At three places on a welding robot, on its connector panel, turret and elbow, moving cable looms of up to 21 mm have to be strapped down with cable ties up to 5 mm wide. Taking the line between two looms as datum, the flat mounting face offers two M5 threads, 19 and 32 mm to one side; the ties belong 30 and 52 mm above that face, with a loom on either side of the support where two pass. Allow for a pull of 100 N at the upper tie, spatter and dust, and 1,200 pieces a year.

Two ties at different heights hold a loom's direction as well as its place, so the support is an upright on a foot. An L of 4 mm S355, laser-cut and bent once, does this with no weld.

The upright is 16 mm wide and 62 mm high. Pairs of notches, 11 mm long and 2.5 deep, have their middles at 30 and 52 mm. The looms lie flat against its two faces, and each is tied to the upright by itself: where two of 21 mm pass, a tie round both would run 2.5 mm clear of the upright's edges and could slide. Two 5 mm ties, one for each loom, take 10 mm side by side. Notches of 6 mm would hold only one of them; in 11 mm both fit, with 1 mm to spare. A tie alone could slide by 6 mm, so a loom that passes alone also gets two ties at each height, with their heads staggered.

The foot reaches 40 mm to one side only, with 5.5 mm holes at 19 and 32 mm. A 21 mm loom on that side lies from 4 to 25 mm, over the first screw, so the bracket is screwed down before the looms are tied; both screws stay within reach only where the one loom runs on the other side. A pull of 100 N on the higher tie of the upper two, at most 55 mm up, gives 5.5 N m. The weakest section crosses the first screw hole: 10.5 × 4²/6 = 28 mm³, so about 196 MPa, 55% of the steel's yield.

The model, in build123d:

```python
"""Tie bracket."""

import math
from collections import namedtuple
from build123d import *

Sheet = namedtuple("Sheet", "thickness outline holes flanges radius", defaults=((), (), 0))  # a hole is (u, v, d) or an outline
Flange = namedtuple("Flange", "start end angle outline holes flanges", defaults=((), ()))  # it lies left of start to end
CLEARANCE = {3: 3.4, 4: 4.5, 5: 5.5, 6: 6.6, 8: 9, 10: 11, 12: 13.5, 16: 18}
PITCH = {3: 0.5, 4: 0.7, 5: 0.8, 6: 1, 8: 1.25, 10: 1.5, 12: 1.75, 16: 2}
LEAD_IN = 0.5


def rect(u0, u1, v0, v1, r=0):
    return [(u0, v0, r), (u1, v0, r), (u1, v1, r), (u0, v1, r)]


def sign(side):
    return 1 if side[0] == "+" else -1


def pitch_of(cut):
    return cut.fine or PITCH.get(cut.size, 0)


def drill_depth(cut):
    """How deep the drill's full diameter goes: under a tap or reamer it leaves room for the lead."""
    return abs(cut.top - cut.bottom) + {"tap": 2 * pitch_of(cut), "ream": 1, "deep seat": 0.6}.get(cut.kind, 0)


TIE_HOLES, TIE_LEVELS = (19, 32), (30, 52)
TIE_EDGE = [(u, level + v, 0) for level in TIE_LEVELS for u, v in ((0, -13.5), (2.5, -13.5), (2.5, -2.5), (0, -2.5))]  # each notch takes two ties of 5, side by side
TIE_BRACKET = Sheet(4, [(8, -8, 0), (40, -8, 3), (40, 8, 3), (8, 8, 0)], [(r, 0, CLEARANCE[5]) for r in TIE_HOLES], [
    Flange((8, -8), (8, 8), 90, [(0, 0, 0), *TIE_EDGE, (0, 54, 3), (16, 54, 3), *((16 - u, v, r) for u, v, r in TIE_EDGE[::-1]), (16, 0, 0)])])


def spot(axis, level, at=(0, 0)):
    u, v = at[:2]
    return Vector({"X": (level, u, v), "Y": (u, level, v), "Z": (u, v, level)}[axis[-1]])


def corners(outline, inset=0):
    """Each corner of an outline, moved inward by inset, as one point or as the three points of its arc."""
    points = [Vector(p[0], p[1]) for p in outline]
    hand = math.copysign(1, sum(a.cross(b).Z for a, b in zip(points, points[1:] + points[:1])))
    for k, point in enumerate(points):
        come, go = (point - points[k - 1]).normalized(), (points[(k + 1) % len(points)] - point).normalized()
        turn = math.atan2(come.cross(go).Z, come.dot(go))
        point += Vector(-come.Y - go.Y, come.X + go.X) * (hand * inset / (1 + come.dot(go)))
        if not outline[k][2]:
            yield [point]
            continue
        radius = max(outline[k][2] - inset * hand * math.copysign(1, turn), min(outline[k][2], 1))
        tangent = radius * math.tan(abs(turn) / 2)
        yield [point - come * tangent, point + (go - come).normalized() * (radius / math.cos(turn / 2) - radius), point + go * tangent]


def loop(axis, level, outline, inset=0):
    bends = [[spot(axis, level, (p.X, p.Y)) for p in corner] for corner in corners(outline, inset)]
    edges = []
    for this, following in zip(bends, bends[1:] + bends[:1]):
        if len(this) == 3:
            edges.append(Edge.make_three_point_arc(*this))
        if (following[0] - this[-1]).length > 1e-5:
            edges.append(Edge.make_line(this[-1], following[0]))
    return Wire(edges)


def prism(axis, start, end, outline, inset=0):
    return Solid.extrude(Face(loop(axis, start, outline, inset)), spot(axis, end - start))


def spun(axis, profile, at=(0, 0)):
    """A solid of revolution through points (diameter, level)."""
    points = [spot(axis, level, (at[0] + d / 2, at[1])) for d, level in profile]
    return Solid.revolve(Face(Wire.make_polygon(points)), 360, Axis(spot(axis, 0, at), spot(axis, 1)))


def cone(axis, start, end, d_start, d_end, at=(0, 0)):
    return spun(axis, [(0, start), (d_start, start), (d_end, end), (0, end)], at)


def rod(axis, start, end, d, at=(0, 0)):
    return cone(axis, start, end, d, d, at)


def hole_profile(cut):
    """Points (diameter, depth) down the wall of a round feature."""
    d, depth, point = cut.size, abs(cut.top - cut.bottom), 0.5 / math.tan(math.radians(59))
    if cut.kind in ("tap", "ream"):
        core = d - pitch_of(cut) if cut.kind == "tap" else round(d) - (0.2 if d <= 13 else 0.5)
        return [(d, 0), (d, depth), (core, depth), (core, drill_depth(cut)), (0, drill_depth(cut) + core * point)]
    if cut.kind == "deep seat":
        return [(d, 0), (d, depth), (round(d) - 0.5, depth), (round(d) - 0.5, drill_depth(cut)), (0, drill_depth(cut))]
    if cut.kind == "countersink":
        return [(2.3 * d, 0), (CLEARANCE[d], (2.3 * d - CLEARANCE[d]) / 2), (CLEARANCE[d], depth), (0, depth)]
    mouth = [(d + 2 * LEAD_IN, 0), (d, LEAD_IN)] if cut.kind == "seat" else [(d, 0)]
    return [*mouth, (d, depth), (0, depth + d * point * (cut.kind == "drill"))]


def machine(cuts):
    """Takes faces, pockets, seats and holes out of the part that is being built."""
    tools = []
    for cut in cuts:
        if cut.kind in ("face", "pocket"):
            tools.append(prism(cut.side, cut.top + sign(cut.side) * 0.5, cut.bottom, cut.size))
        else:
            profile = [(d, cut.top - sign(cut.side) * depth) for d, depth in [(0, 0), *hole_profile(cut)]]
            tools += [spun(cut.side, profile, at) for at in cut.points]
    if tools:
        add(tools, mode=Mode.SUBTRACT)


def hinge_line(flange):
    """Where a flange starts on its parent."""
    run = Vector(flange.end) - Vector(flange.start)
    return Pos(*flange.start) * Rot(0, 0, math.degrees(math.atan2(run.Y, run.X))), run.length


def folded(panel, thickness, radius, place=Location()):
    """The flats and bends of a panel and its flanges."""
    holes = [rod("Z", 0, thickness, h[2], h) if isinstance(h, tuple) else prism("Z", 0, thickness, h) for h in panel.holes]
    flat = prism("Z", 0, thickness, panel.outline)
    yield place * (flat.cut(*holes) if holes else flat)
    for flange in panel.flanges:
        start, length = hinge_line(flange)
        height = thickness + radius if flange.angle > 0 else -radius
        edge = Face(loop("Y", 0, rect(0, length, 0, thickness)))
        yield place * start * Solid.revolve(edge, abs(flange.angle), Axis((0, 0, height), (flange.angle, 0, 0)))
        yield from folded(flange, thickness, radius, place * start * Pos(0, 0, height) * Rot(flange.angle, 0, 0) * Pos(0, 0, -height))


sheet = TIE_BRACKET
cuts = ()

with BuildPart() as piece:
    for solid in folded(sheet, sheet.thickness, sheet.radius or sheet.thickness):
        add(solid)
    machine(cuts)

result = piece.part
```
